- Holds a 200 W servo motor beside a hollow gearbox in a robot's elbow, and lets their toothed belt be tensioned.
- Origin: motor axis. The gearbox axis is 58 mm above it, adjustable by 1.5 mm each way.
- Gearbox side: four posts with M4 threads at (±35, 43) and (±35, 73).
- Motor: centring rim 50 mm across and 3 mm high; flange 7.5 mm thick, with four M4 clearance holes on a 70 mm circle at 45°.
- A cable sleeve, 27 mm across, passes along the gearbox axis.
- An M6 screw, 50 mm long, comes down through the housing's roof to push the motor away from the gearbox. Its thread lies 116 to 136 mm above the origin.
- The space is 126 mm wide, but only 76 mm from 6 mm below the origin downward.
- Belt pull: about 110 N at the motor's peak torque. Fitters must see the belt.
- 300 a year.

Belt pull is small, so position and access shape this plate. It is laser cut from 4.76 mm S235, tapped and zinc plated.

The motor's rim centres in a 50.3 mm hole. Its screws come from the motor's side into M4 threads in the plate, so no heads stand near the belt. Steel gives those threads more than one diameter of length, which aluminium of this thickness would make weaker.

Four upright slots, 4.5 mm wide with 3 mm of travel, fit the posts and give the 1.5 mm each way. The top edge stands 81 mm above the motor's axis. There the 50 mm jack screw still has 15 mm of thread in the roof when its tip touches the plate.

A window of 54 × 42 mm passes the cable sleeve and shows the belt. The plate is 84 mm wide at the posts and narrows to 62 mm below, to hang into the 76 mm space.

The model, in OpenSCAD:

```openscad
// J4 motor plate.

$fn = 96;
eps = 0.01;

CLEARANCE = 4.5;  // M4, ISO 273 medium

// the motor's face
PILOT = 50;
BOLT_CIRCLE = 70;
SCREW = 4;

J4_CENTRES = 58;
MOTOR_PLATE_T = 4.76;
SLOT = 3;
J4_POSTS = [[35, 15], [-35, 15], [-35, -15], [35, -15]];
J4_PLATE_TOP = 81;  // from the motor's axis
J4_WINDOW = [27, 32, 74];  // from the motor's axis; the window's half width, foot and head

function heading(a, b) = atan2(b[1] - a[1], b[0] - a[0]);

// The arc that rounds corner p = [u, v, radius] between its neighbours a and b.
function rounded(a, p, b) =
    let (
        along = heading(a, p),
        turn = (heading(p, b) - along + 540) % 360 - 180,
        side = sign(turn),
        r = p[2],
        back = r * tan(abs(turn) / 2),
        centre = [p[0] - back * cos(along) - side * r * sin(along),
                  p[1] - back * sin(along) + side * r * cos(along)],
        steps = ceil($fn * abs(turn) / 360)
    )
    [for (k = [0 : steps])
        let (angle = along - side * 90 + turn * k / steps)
        centre + r * [cos(angle), sin(angle)]];

// A polygon through corners [u, v, radius].
module outline(points) {
    n = len(points);
    polygon([for (i = [0 : n - 1])
        each rounded(points[(i + n - 1) % n], points[i], points[(i + 1) % n])]);
}

module slab(u0, u1, v0, v1, radius) {
    outline([[u0, v0, radius], [u1, v0, radius], [u1, v1, radius], [u0, v1, radius]]);
}

module slot(length, d) {
    hull()
        for (v = [-length / 2, length / 2])
            translate([0, v]) circle(d = d);
}

module edge() {
    outline([
        [-31, -31, 4], [31, -31, 4], [31, 18, 10], [42, 29, 6],
        [42, J4_PLATE_TOP, 6], [-42, J4_PLATE_TOP, 6], [-42, 29, 6], [-31, 18, 10]
    ]);
}

// A plate round the motor's axis; its slots set the belt's tension.
module motor_plate() {
    difference() {
        linear_extrude(MOTOR_PLATE_T) edge();

        translate([0, 0, -eps])
            linear_extrude(MOTOR_PLATE_T + 2 * eps) {
                circle(r = PILOT / 2 + 0.15);

                // The motor's M4 threads are drawn 4 wide; cut them 3.3 for the tap.
                for (angle = [45 : 90 : 315])
                    rotate(angle) translate([BOLT_CIRCLE / 2, 0]) circle(d = SCREW);

                for (spot = J4_POSTS)
                    translate([spot[0], spot[1] + J4_CENTRES]) slot(SLOT, CLEARANCE);

                // The window passes the cable sleeve, and shows the large pulley and both spans of the belt.
                slab(-J4_WINDOW[0], J4_WINDOW[0], J4_WINDOW[1], J4_WINDOW[2], 5);
            }
    }
}

motor_plate();
```
